This shaft carries the turning head of a surveying instrument. Heights count upward from the motor's seat, on the shaft's axis. Two ball bearings, bore 20 and width 7 mm, have their lower faces at 5 and 26; their play must be adjustable. A glass disc with a 25 mm bore lies from 35 to 37. The head's platform, 5 mm thick with a 20 mm bore, sits at 43 and is held by four M4 screws and a 3 mm pin on a 33 mm circle. Below, a rotor with a 17.5 mm bore lies from −11 to −6, a clutch plate drives the shaft with up to 0.7 N m between −14 and −12, and a 160 N spring needs an abutment above −20. An 8.5 mm tube runs down the middle from the top, aimed by four M3 screws at 54.5, and a cable plug needs an 11.5 mm passage. Bending at the upper bearing reaches 9 N m. 4,000 a year.

Everything below the platform has to slide on from the bottom, so the diameters step down that way: 24.94 for the disc, 20 for the bearings, an M19 × 1 thread for the nut that sets their preload, 17.48 for the rotor, and M16 × 1 for the spring's nut. Two flats 16.2 mm apart take the clutch's torque.

It is turned from 303 stainless, which cuts cleanly and does not rust; bearing seats, disc seat and threads are cut together so that they run true. A shoulder of 23.5 mm backs the upper bearing's inner ring. A flange 42 mm across and 6 mm thick takes the platform's screws, and the disc seats against its underside.

The 11.5 mm bore costs little strength. At the upper bearing 9 N m gives 13 MPa in the 20 mm journal. The thinnest wall, 1.55 mm at the relief above the M16 thread, carries the spring's 160 N. The top spigot runs on to 59 to hold the four aiming screws.

The part in FreeCAD (millimetres):

```python
"""Pan spindle."""

import FreeCAD as App
import Part
from FreeCAD import Vector
from math import cos, radians, sin

DECK_Z = 53
PRESS = 0.02  # the pin's hole is this much under size
JOURNAL = 20
BEARING_W = 7
ROTOR_SEAT = 17.5
FLATS = 16.2
ROTOR_END = -11
CLUTCH_END = -14
SPRING_END = -16.2
TAIL_END = -20
DISC_BORE = 25
UPPER_BEARING_Z, DISC_Z, SPINDLE_FLANGE, SPINDLE_ENDS = 79, 88, (90, 96), (DECK_Z + TAIL_END, 112)
HUB_PCD, SPINDLE_BORE = 33, 11.5  # the cable's plug passes this bore
AIM_Z, AIM_BEARINGS = 107.5, (50, 130, 230, 310)  # on these bearings a key reaches each screw past what stands on the platform


def polar(r, angle):
    return r * cos(radians(angle)), r * sin(radians(angle))


def circle_of(count, pcd, start=0):
    return [polar(pcd / 2, start + 360 * k / count) for k in range(count)]


def lathe_piece(outside, inside):
    """Revolves an outside line (d, z) that runs up the axis, and a bore (d, z) that does too."""
    points = [Vector(0, d / 2, z) for d, z in outside + inside[::-1]]
    face = Part.Face(Part.makePolygon(points + points[:1]))
    return face.revolve(Vector(0, 0, 0), Vector(0, 0, 1), 360)


SHAFT_TAIL = [(15, TAIL_END), (16, TAIL_END + 0.5), (16, SPRING_END + 0.2), (14.6, SPRING_END + 0.2), (14.6, CLUTCH_END - 0.3), (ROTOR_SEAT - 0.6, CLUTCH_END - 0.3), (ROTOR_SEAT - 0.02, CLUTCH_END), (ROTOR_SEAT - 0.02, -1),
              (18, -1), (19, -0.5), (19, 4), (17.6, 4), (17.6, 5.5), (JOURNAL - 0.6, 5.5), (JOURNAL, 5.8)]  # M16 x 1 for the clutch nut, M19 x 1 for the bearing nut
UPPER = UPPER_BEARING_Z - DECK_Z
SPINDLE = [*SHAFT_TAIL, (JOURNAL, UPPER + BEARING_W), (23.5, UPPER + BEARING_W), (23.5, DISC_Z - DECK_Z - 0.5), (DISC_BORE - 0.6, DISC_Z - DECK_Z - 0.5),
           (DISC_BORE - 0.06, DISC_Z - DECK_Z - 0.2), (DISC_BORE - 0.06, SPINDLE_FLANGE[0] - DECK_Z), (42, SPINDLE_FLANGE[0] - DECK_Z), (42, SPINDLE_FLANGE[1] - DECK_Z), (JOURNAL - 0.02, SPINDLE_FLANGE[1] - DECK_Z),
           (JOURNAL - 0.02, SPINDLE_ENDS[1] - DECK_Z - 0.6), (JOURNAL - 1.2, SPINDLE_ENDS[1] - DECK_Z)]
HUB_SCREWS = circle_of(4, HUB_PCD, 45)
HUB_DOWEL = polar(HUB_PCD / 2, -90)
FLATS_Z = CLUTCH_END - 1, ROTOR_END + 0.5


def drive_flats():
    depth, height = 12 - FLATS / 2, FLATS_Z[1] - FLATS_Z[0]
    return [Part.makeBox(20, depth, height, Vector(-10, y, FLATS_Z[0])) for y in (-12, FLATS / 2)]


def make_pan_spindle():  # hollow for the aimed tube and the cable
    spindle = lathe_piece(SPINDLE, [(SPINDLE_BORE, SPINDLE[0][1]), (SPINDLE_BORE, SPINDLE[-1][1])])
    spindle = spindle.cut(drive_flats())
    low, high = (z - DECK_Z for z in SPINDLE_FLANGE)
    holes = [Part.makeCylinder(2, high - low, Vector(x, y, low)) for x, y in HUB_SCREWS]
    holes.append(Part.makeCylinder((3 - PRESS) / 2, high - low, Vector(*HUB_DOWEL, low)))
    spindle = spindle.cut(holes)
    spindle = spindle.cut([Part.makeCylinder(1.5, JOURNAL, Vector(0, 0, AIM_Z - DECK_Z), Vector(*polar(1, a), 0)) for a in AIM_BEARINGS])  # the tube's aiming screws
    return spindle.removeSplitter()


result = make_pan_spindle()
Part.show(result)
```
